- One hand carries a 5 kg banknote counter by this part. It must stand an upward pull of 150 N, and sink into the top when not in use.
- Datum: x from the middle, y rearward, z up from the table.
- Top cover: trough floor at z = 146, from y = 38.5 to 54.5. A ridge behind it reaches z = 157. Openings for legs begin at x = ±80.6. A finger well lies in front, in the middle.
- Side plates: inner faces at x = ±94, 1.5 mm thick. Each has a slot from y = 48.7 to 53.3 and z = 87.5 to 149.5.
- Raised, it leaves at least 25 mm above the ridge for fingers.
- Below z = 100, keep out of the note path, x = ±85, and stay behind y = 48.5, where a cross member ends.
- 30,000 a year, used indoors.

A long bar loaded in the middle needs stiffness, so the handle is moulded in PA6-GF30. It is a channel open to the rear, which keeps the walls at 1.8 to 3 mm and lets it leave the mould in one direction. The thinnest stands between the channel and each runner's hollow.

Runners 18.5 mm tall and 4 mm thick slide in the 4.6 mm slots. Their play lets the handle tip only 0.6 / 18.5, about 2°. They stop at the slot's top after 43 mm, with 32 mm free over the ridge. There each presses on the plate's edge with 75 N / (1.5 x 4 mm) = 12.5 MPa.

Under load the bar bows and draws its legs inward, by an estimated 4 mm, as far as the runners reach past the plates' inner faces. A claw 3 mm high on each tip therefore rises behind the plate and holds it.

The bar's front is scooped, with a 3 mm lip for the fingertip.

The model, in CadQuery:

```python
"""Handle. A channel, open to the rear. Its runners slide in slots of the side plates, and the hooks' shoulders between the plates."""

from math import copysign, radians, tan
import cadquery as cq

SIDES = (-1, 1)
WALL = 2.5
SHEET = 1.5
DRAFT = 0.6
INSIDE = 94
OUTSIDE = INSIDE + SHEET
TROUGH_Z, HANDLE_Y, HANDLE_DEEP, HANDLE_HALF, HANDLE_H, HANDLE_LEG = 146, 39, 14, 88, 10, 7
SCOOP, SCOOP_R = 3.5, 170
HOOK_Z = 100.5
HOOK_H = 6
HANDLE_PLAY = 0.4
HANDLE_KNEE = 2
RUNNER_X = (91, 98)
RUNNER_Y = 49
RUNNER_Z = 88
CLAW_X, CLAW_H, CLAW_LEAD = OUTSIDE + 0.5, 3, 0.6  # raised, a claw on each runner stands behind the side plate, so that the bowing bar can't draw it out
GRIP, GRIP_R, BAR_WALL, LEG_WALL = 3, 40, 3, 2.2  # a fingertip goes under a lip in the scoop


def outline(corners, y):
    """A wire across the y axis, through corners of (x, z, radius)."""
    face = cq.Face.makeFromWires(cq.Wire.makePolygon([cq.Vector(x, z, 0) for x, z, r in corners], close=True))
    for x, z, r in corners:
        corner = min(face.Vertices(), key=lambda v: (v.Center() - cq.Vector(x, z, 0)).Length)
        face = face.fillet2D(r, [corner])
    return face.outerWire().moved(cq.Location((0, y, 0), (1, 0, 0), 90))


def shifted(corners, d):
    """The corners moved d to the left of their run: inward, on a closed outline."""
    spots, out = [cq.Vector(x, z, 0) for x, z, r in corners], []
    for k, (spot, c) in enumerate(zip(spots, corners)):
        a, b = (spot - spots[k - 1]).normalized(), (spots[(k + 1) % len(spots)] - spot).normalized()
        moved = spot + cq.Vector(-a.y - b.y, a.x + b.x, 0) * (d / (1 + a.dot(b)))
        out.append((moved.x, moved.y, max(c[2] - d * copysign(1, a.cross(b).z), 0.4)))
    return out


def drafted(corners, start, end):
    """A prism that narrows from start to end."""
    far = shifted(corners, abs(end - start) * tan(radians(DRAFT)))
    return cq.Workplane(obj=cq.Solid.makeLoft([outline(corners, start), outline(far, end)], True))


def handle_outline(leg, bar):
    """The handle from behind, so far inside its legs and its bar."""
    inner, outer, foot, edge = HANDLE_HALF - HANDLE_LEG + leg, HANDLE_HALF - leg, HOOK_Z + HOOK_H - leg, 0.5 if leg else 1.5
    shoulder = INSIDE - HANDLE_PLAY - leg
    half = [(inner, TROUGH_Z + bar, HANDLE_KNEE + leg), (inner, HOOK_Z + leg, edge), (shoulder, HOOK_Z + leg, 0.5), (shoulder, foot, 0.5), (outer, foot, 1.5 + leg),
            (outer, TROUGH_Z + HANDLE_H - bar, edge)]
    return [*half, *((-x, z, r) for x, z, r in half[::-1])]


def runner_outline(side):
    """A runner from behind, with the claw at its tip."""
    (heel, tip), top = RUNNER_X, HOOK_Z + HOOK_H
    corners = [(heel, RUNNER_Z), (tip, RUNNER_Z), (tip, top + CLAW_H), (CLAW_X + CLAW_LEAD, top + CLAW_H), (CLAW_X, top), (heel, top)]
    return [(side * x, z, 0.5) for x, z in corners[::side]]


def pocket_outline(side, t):
    """The hollow of a runner from behind, inside walls of t."""
    x0, x1 = sorted((side * (RUNNER_X[0] + t), side * (RUNNER_X[1] - t)))
    z0, z1 = RUNNER_Z + t, HOOK_Z + HOOK_H - t
    return [(x0, z0, 0.5), (x1, z0, 0.5), (x1, z1, 0.5), (x0, z1, 0.5)]


top, rear = TROUGH_Z + HANDLE_H, HANDLE_Y + HANDLE_DEEP


def scoop(depth, r, t, high):
    low = TROUGH_Z - 1
    return cq.Workplane("XY", origin=(0, HANDLE_Y + depth - r, low)).circle(r + t).extrude(high - low)


def scooped(body, t):
    """The body without the scoop and the grip, both grown by t."""
    return body.cut(scoop(SCOOP, SCOOP_R, t, top + 1)).cut(scoop(SCOOP + GRIP, GRIP_R, t, top - BAR_WALL + t))


part = drafted(handle_outline(0, 0), rear, HANDLE_Y)
for side in SIDES:
    part = part.union(drafted(runner_outline(side), rear, RUNNER_Y))
part = scooped(part, 0)
for side in SIDES:
    part = part.cut(drafted(pocket_outline(side, LEG_WALL), rear, RUNNER_Y + LEG_WALL))
channel = scooped(drafted(handle_outline(LEG_WALL, BAR_WALL), rear, HANDLE_Y + WALL), WALL)

result = part.cut(channel)
```
